A toothed belt in the side of a sand sifter is serviced through a window in the painted skin of 2 mm 5052 aluminium, 280 mm long and 72 high, and this part covers that window. From the window's lower front corner (back, up), M4 nuts in the skin sit at (-10, 10), (-10, 60), (290, 10) and (290, 60). Screw heads on the skin leave free space only up to 80 mm high, and forward to -29. It carries no load, but it must keep blown sand and spray off the belt and come off with one key, for ten machines a year.

A flat plate is enough: no bends, just a laser-cut outline in 2 mm 5052 aluminium, painted like the skin that it lies on. The same metal on both sides also avoids a corrosion pair in salt spray.

It measures 316 x 84 mm. At the top and bottom it laps over the skin by 6 mm, and its upper edge stays 2 mm below the screw heads above. At the ends the lap is 18 mm, because the screws are there; each hole's centre is then 8 mm from the end, enough metal round a 4.5 mm hole. The front end stops well short of the heads in front of it.

The corners are rounded to 6 mm so that they don't catch hands or nets. Four M4 screws of one kind hold it, and there is no seal to lose.

CAD program (build123d, mm):

```python
"""Belt hatch. Belt, pulleys and the motor's screws are reached, and the shaft is drawn, through the window behind it.
x runs outward from the skin's face, y back and z up; the window's lower front corner lies at y = 425, z = 135"""

import math
from build123d import *

SKIN_T = 2
BELT_WINDOW = (425, 705, 135, 207)                   # in the left side
BELT_HATCH_SCREWS = [(y, z) for y in (BELT_WINDOW[0] - 10, BELT_WINDOW[1] + 10) for z in (145, 195)]
CUT = Mode.SUBTRACT


def outline(corners, plane=Plane.XY):
    """A face through corners (x, y); a third number rounds that corner."""
    points, ends, edges = [Vector(c[0], c[1]) for c in corners], [], []
    for k, (corner, p) in enumerate(zip(corners, points)):
        if len(corner) < 3 or not corner[2]:
            ends.append((p, None, p))
            continue
        a, b = (points[k - 1] - p).normalized(), (points[(k + 1) % len(points)] - p).normalized()
        half = math.acos(a.dot(b)) / 2
        back = corner[2] / math.tan(half)
        ends.append((p + a * back, p + (a + b).normalized() * (corner[2] / math.sin(half) - corner[2]), p + b * back))
    for (start, middle, end), after in zip(ends, ends[1:] + ends[:1]):
        edges += [Edge.make_three_point_arc(start, middle, end)] if middle else []
        edges += [Edge.make_line(end, after[0])] if (after[0] - end).length > 1e-6 else []
    face = Face(Wire(edges))
    return plane * (face if face.normal_at().Z > 0 else -face)


def rectangle(x0, x1, y0, y1, r=0, plane=Plane.XY):
    return outline([(x0, y0, r), (x1, y0, r), (x1, y1, r), (x0, y1, r)], plane)


def holes(plane, points, d, reach=12):
    """Holes square to a plane, `reach` to each side of it."""
    with Locations(plane), Locations(*points):
        Cylinder(d / 2, 2 * reach, mode=CUT)


front, back, low, high = BELT_WINDOW
with BuildPart() as hatch:
    extrude(rectangle(front - 18, back + 18, low - 6, high + 6, 6, Plane.YZ), SKIN_T)
    holes(Plane.YZ, BELT_HATCH_SCREWS, 4.5)

result = hatch.part
```
